Inside a sealed light bar, the mains supply and the cable's clamp need a carrier that goes in from one end, already wired. Yearly need: 30,000.

Measure from the cable gland's axis, along the bar. The profile's near end is 17 mm behind it. The supply's two M3 screws are on the centreline at 94 and 262 mm. The clamp's two M3 screws are at 70 mm, 7 mm to each side.

The carrier slides in grooves 33 mm wide and 1.4 mm high, under lips 30.2 mm apart. The floor is 4.5 mm below it, with two ribs whose inner faces are 19.6 mm apart.

The gland's M16 thread comes up through the floor and past the carrier. It is screwed home last, but the 7 mm cable already hangs through its hole when the carrier arrives. A pull of 60 N on the cable, or a push, must not move the carrier.

The gland is the only fixed thing near the clamp, so I let it lock the tray. A 16.5 mm hole takes its thread, and an 11 mm slot leads into that hole from the tray's end. The 7 mm cable passes the slot as the tray slides in; the 16 mm thread, once up, cannot leave by it. A 60 N pull presses on the hole's edge with only 60 / (16 x 1) = 3.75 MPa.

The tray is 5052 aluminium sheet, 1 mm thick, 284 mm long and 32.4 mm wide, so it has 0.3 mm of play on each side and 0.4 mm in height. Rounded corners help it into the grooves.

One millimetre is only two turns of an M3 thread. I draw collars 1.1 mm downward at the four screws, which makes four turns without loose nuts. They stay inside the floor ribs. A progressive die pierces, draws, taps and blanks it in one pass.

The part in CadQuery (millimetres):

```python
"""Tray. x = 0 is the middle of the bar, 188 mm along from the gland's axis; z = 0 is the tray's underside."""

import cadquery as cq

GLAND_X = -188
BOARD_SCREW_D = 3
TRAY_X, TRAY_W, TRAY_T, TRAY_CORNER = (-202, 82), 32.4, 1, 3
TRAY_HOLE, COLLAR_H = 16.5, 1.1  # the gland's thread passes through the tray and keeps it in place
TRAY_SLOT = 11  # lets the threaded cable into that hole, but not the gland out of it
DRIVER = (176, 28, 18)
DRIVER_X = -10
LUG_L = 8
CLAMP_X = -118
CLAMP_PITCH = 14
DRIVER_SCREWS = [(DRIVER_X + side * (DRIVER[0] - LUG_L) / 2, 0) for side in (-1, 1)]
CLAMP_SCREWS = [(CLAMP_X, side * CLAMP_PITCH / 2) for side in (-1, 1)]

slot = cq.Workplane("XY", origin=(TRAY_X[0], 0, 0)).box(
    GLAND_X - TRAY_X[0], TRAY_SLOT, TRAY_T, centered=(False, True, False)
)
# drawn collars, tapped M3
collars = (
    cq.Workplane("XY")
    .pushPoints(DRIVER_SCREWS + CLAMP_SCREWS)
    .circle((BOARD_SCREW_D + TRAY_T) / 2)
    .extrude(-COLLAR_H)
)

tray = (
    cq.Workplane("XY", origin=(TRAY_X[0], 0, 0))
    .box(TRAY_X[1] - TRAY_X[0], TRAY_W, TRAY_T, centered=(False, True, False))
    .cut(slot)
    .edges("|Z and (<X or >X)")
    .fillet(TRAY_CORNER)
    .union(collars)
    .faces(">Z")
    .workplane(origin=(0, 0, 0))
    .pushPoints(DRIVER_SCREWS + CLAMP_SCREWS)
    .hole(BOARD_SCREW_D)
    .faces(">Z")
    .workplane(origin=(0, 0, 0))
    .pushPoints([(GLAND_X, 0)])
    .hole(TRAY_HOLE)
)

result = tray
```
